The barrier arm of a turnstile slides over a spigot of 30.8 mm diameter and 55 mm length, up to a 35 mm collar. The collar's face stands 2 mm in front of the cabinet, and the wall opposite is 600 mm from the cabinet; at least 480 mm of that lane must be barred. From the collar, the spigot carries an M6 set screw at 8 mm, which stands out into the arm to hold it. At 30 mm a second one, turned by a 3 mm key from the same side, presses on the far inside wall. A 1.5 mm cap closes the outer end. People push and lean on the arm with up to 400 N at mid-length, and handle it all day. 1,500 a year.

Hands, bags and cleaning suggest polished 304 stainless. The spigot suits a stock tube of 35 × 2 mm, which needs sawing, boring at one end, drilling in a jig and polishing. The boring is for the fit: the spigot has only 0.2 mm of play, while a wall 10% too thick narrows the 31 mm bore to 30.6 mm, and a welded tube has a bead inside as well. So the first 60 mm from the collar are bored out to 31 mm wherever they are tighter.

The tube is 533.5 mm long. With its cap it reaches 537 mm into the lane and leaves 63 mm to the wall.

Bending peaks where the spigot ends inside the tube, 212 mm from the load: 400 × 212 / 1,619 = 52 MPa, about a quarter of the steel's yield.

There are two holes, each through one wall only. The 6.2 mm hole at 8 mm receives the holding screw. The 4.5 mm hole at 30 mm lets just the key through, so the jacking screw stays inside and the far wall stays whole for it to press on.

The model, in FreeCAD:

```python
"""Arm. One set screw stands in the first hole; a key through the second jacks the other against the far wall, which takes up the play."""

import FreeCAD as App
import Part
from FreeCAD import Vector

SHEET = 1.5
ARM_D = 35
ARM_WALL = 2
ARM_LENGTH = 535
ARM_HOLES = ((8, 6.2), (30, 4.5))


def ring(bore, d, length):
    return Part.makeCylinder(d / 2, length).cut(Part.makeCylinder(bore / 2, length))


arm = ring(ARM_D - 2 * ARM_WALL, ARM_D, ARM_LENGTH - SHEET)
for z, d in ARM_HOLES:
    arm = arm.cut(Part.makeCylinder(d / 2, ARM_D, Vector(0, 0, z), Vector(1, 0, 0)))

result = arm
Part.show(result)
```
